This is the floor of a robot's lifting housing. Datum: the lift axis, with x toward the rear.

It must take:

- three guide rods below, M5 screws from above, at radius 56 mm and 0, 120 and 240 degrees; they must settle in their bushes before tightening;
- a bearing housing from below: 28 mm spigot, four M3 on a 34 mm circle, on the x and y axes;
- six pillars above, M3 from below, 79 mm out along 0, 120 and 240 degrees and 39 mm to either side;
- from above, with M3 screws: a motor bracket (x -65 and -35, y ±32), a circuit board (x 56 and 120, y ±28) and a rear panel (x 130, y ±12) whose outer face is at x 143;
- wire grommets for 4.5 mm holes at (56, 44) and (47, 49), whose barbs grip a thickness of 3 mm;
- tied cables along its edges.

The lift pushes up with 140 N at the axis. Ten a year.

Nearly everything here is a hole pattern in one plane, which suits a flat laser-cut plate. S235 at 3 mm fits the grommets and gives M3 threads six turns, so housing, bracket, board and panel need no nuts. The threads are tapped after cutting, and the plate is powder coated with its threads and centre hole plugged: a coat of 0.07 mm would clog the M3 threads and leave the spigot only 0.06 mm of play.

The outline is a triangle with its corners cut off, 102 mm from the axis to each short side, which encloses the pillars. One corner runs on as a 78 mm wide tongue to x 143, for board and panel.

For strength I take a third of the 140 N going out to the pillars on a 67 mm lever: 3.1 N m. A strip only 80 mm wide would see 3,100 / 120 mm³ = 26 MPa.

The rod holes are 6.6 mm, so each rod can shift 0.8 mm and find its bush. The centre hole has 0.2 mm of play round the spigot. Three slots, 50 × 4 mm, take cable ties.

The part in CadQuery (millimetres):

```python
"""Lower plate."""

import math
import cadquery as cq

CLEAR = {3: 3.4, 4: 4.5}  # ISO 273 clearance holes
PILOT_PLAY = 0.2  # a spigot in a laser-cut hole
CORNER_R = 2  # corners of cut sheet
WIRE_WAY = 4.5
ROD_R = 56
ROD_HOLE = 6.6  # wide holes for the rods' screws: each rod is tightened where its bush holds it
PLATE_T = 3
PLATE_REACH, PLATE_SIDE = 102, 78  # short sides: from the axis, length
LOW_REAR = 143
EDGE_SLOT, EDGE_SLOT_R = (50, 4), 79
PILLAR_R = 79
PILLAR_SIDE = 39
WIRE_HOLES = [(56, 44), (47, 49)]
PANEL_LOW_X = 130
PANEL_SCREW_Y = 12
BOARD_X = 88
BOARD_HOLES = (64, 56)
MOTOR_OFFSET = 7
SEAT_D = 28
SEAT_PCD = 34
MODULE = 1
WHEEL_TEETH = 52
PINION_TEETH = 34
PINION_X = -MODULE * (WHEEL_TEETH + PINION_TEETH) / 2
LIFT_MOTOR_X = PINION_X - MOTOR_OFFSET
HAT_SCREWS = (30, 64)


def sin(angle):
    return math.sin(math.radians(angle))


def cos(angle):
    return math.cos(math.radians(angle))


def polar(radius, angle, side=0):
    return radius * cos(angle) - side * sin(angle), radius * sin(angle) + side * cos(angle)


def circle_of(diameter, count, start=0, about=(0, 0)):
    return [(about[0] + x, about[1] + y) for x, y in (polar(diameter / 2, start + 360 * k / count) for k in range(count))]


def grid_of(size, about=(0, 0)):
    return [(about[0] + i * size[0] / 2, about[1] + j * size[1] / 2) for i in (-1, 1) for j in (-1, 1)]


HOUSING_RODS = circle_of(2 * ROD_R, 3)
PILLARS = [polar(PILLAR_R, a, -PILLAR_SIDE) for a in (0, 120, 240)]
PILOT_PILLARS = [polar(PILLAR_R, a, PILLAR_SIDE) for a in (0, 120, 240)]
SEAT_SCREWS = circle_of(SEAT_PCD, 4)
HAT_PLATE_HOLES = grid_of(HAT_SCREWS, (LIFT_MOTOR_X, 0))
BOARD_SCREWS = grid_of(BOARD_HOLES, (BOARD_X, 0))
PANEL_LOW_SCREWS = [(PANEL_LOW_X, side * PANEL_SCREW_Y) for side in (-1, 1)]


def plate_blank(rear):
    """A triangle with its corners cut off; one corner runs on to the rear. Slots for cable ties line the long sides."""
    half = PLATE_SIDE / 2
    corners = [(PLATE_REACH, -half), (rear, -half), (rear, half), (PLATE_REACH, half),
               *[polar(PLATE_REACH, a, side) for a in (120, 240) for side in (-half, half)]]
    return (
        cq.Workplane("XY")
        .polyline(corners).close()
        .extrude(PLATE_T)
        .edges("|Z").fillet(CORNER_R)
        .faces(">Z").workplane(origin=(0, 0, 0))
        .polarArray(EDGE_SLOT_R, 60, 360, 3)
        .slot2D(*EDGE_SLOT, angle=90)
        .cutThruAll()
        .pushPoints([(0, 0)]).hole(SEAT_D + PILOT_PLAY)
    )


LOWER_TAPS = SEAT_SCREWS + HAT_PLATE_HOLES + BOARD_SCREWS + PANEL_LOW_SCREWS

plate = (
    plate_blank(LOW_REAR)
    .faces(">Z").workplane(origin=(0, 0, 0))
    .pushPoints(HOUSING_RODS).hole(ROD_HOLE)
    .pushPoints(PILLARS + PILOT_PILLARS).hole(CLEAR[3])
    .pushPoints(WIRE_HOLES).hole(WIRE_WAY)
    .pushPoints(LOWER_TAPS).hole(3)  # M3
)

result = plate
```
